Design the plate on which a 1.1 t robot stands. Take the plate's centre as datum. Below it a welded frame of 80 mm square tube runs round the edge, from ±370 to ±450. The robot's foot is 660 square and 40 thick, with 22 mm holes at (±290, ±215) and (±215, ±290). It is located by a 16 mm round pin at (−280, −280) and, at (280, −280), by a diamond pin with a 12 mm threaded shank and a nut below. The robot must be replaceable from above, without reaching into the frame for its bolts. A crash tips it with 45 kN m, which pulls up to 20 kN on one bolt. Indoor use; 200 a year.

Nobody should hold nuts inside the frame, so the eight M20 threads are in the plate itself. At 20 mm thick they have a full diameter of engagement for the 20 kN pull.

The bolts sit 80 and 155 inside the tubes. If one side of the frame took the whole crash, 2 × 20 kN × 80 plus 2 × 17.6 kN × 155 makes 8.7 kN m. Over the foot's 660 width that is 197 MPa, close to the yield of S235. The other three sides help, so I accept it for a crash and don't go thinner.

The blank is laser-cut, 1,000 square. Threads and pin holes come after welding, which would pull them out of place. The round pin is a light press fit in its hole, 0.03 under 16. The other hole is 12, for the diamond pin's shank.

The model, in FreeCAD:

```python
"""Top plate."""

import FreeCAD as App
import Part
from FreeCAD import Vector

EDGE_BREAK = 0.5  # chamfer on a cut edge that a hand can meet
GRIP = 0.03  # of a light press fit that a shoulder or key secures: a shaft is this much over its bore, a seat this much under a bought ring or pin


def grid(xs, ys):
    return [(x, y) for x in xs for y in ys]


def both(size):
    return (-size, size)


PLATE = 20
STAND_PLATE = 1000
FOOT_SPOTS = grid(both(290), both(215)) + grid(both(215), both(290))
DOWEL_SPOTS, DOWEL = [(-280, -280), (280, -280)], 16  # a round pin and a diamond pin
DIAMOND_SHANK = 12
ROBOT_HOLES = (FOOT_SPOTS, 20)
ROBOT_PIN_HOLES = [([spot], d) for spot, d in zip(DOWEL_SPOTS, (DOWEL - GRIP, DIAMOND_SHANK))]


def rims(part):
    """The edges of the two outermost flat faces."""
    return [e for e in part.Edges if abs(e.CenterOfMass.z - PLATE / 2) > PLATE / 4]


def drill(part, *patterns):
    tools = [Part.makeCylinder(d / 2, PLATE, Vector(x, y, 0)) for spots, d in patterns for x, y in spots]
    return part.cut(tools)


def square_plate(side, *patterns):
    plate = Part.makeBox(side, side, PLATE, Vector(-side / 2, -side / 2, 0))
    corners = [e for e in plate.Edges if abs(e.CenterOfMass.z - PLATE / 2) < 0.01]
    plate = plate.makeFillet(5, corners)
    plate = plate.makeChamfer(EDGE_BREAK, rims(plate))
    return drill(plate, *patterns)


result = square_plate(STAND_PLATE, ROBOT_HOLES, *ROBOT_PIN_HOLES)
Part.show(result)
```
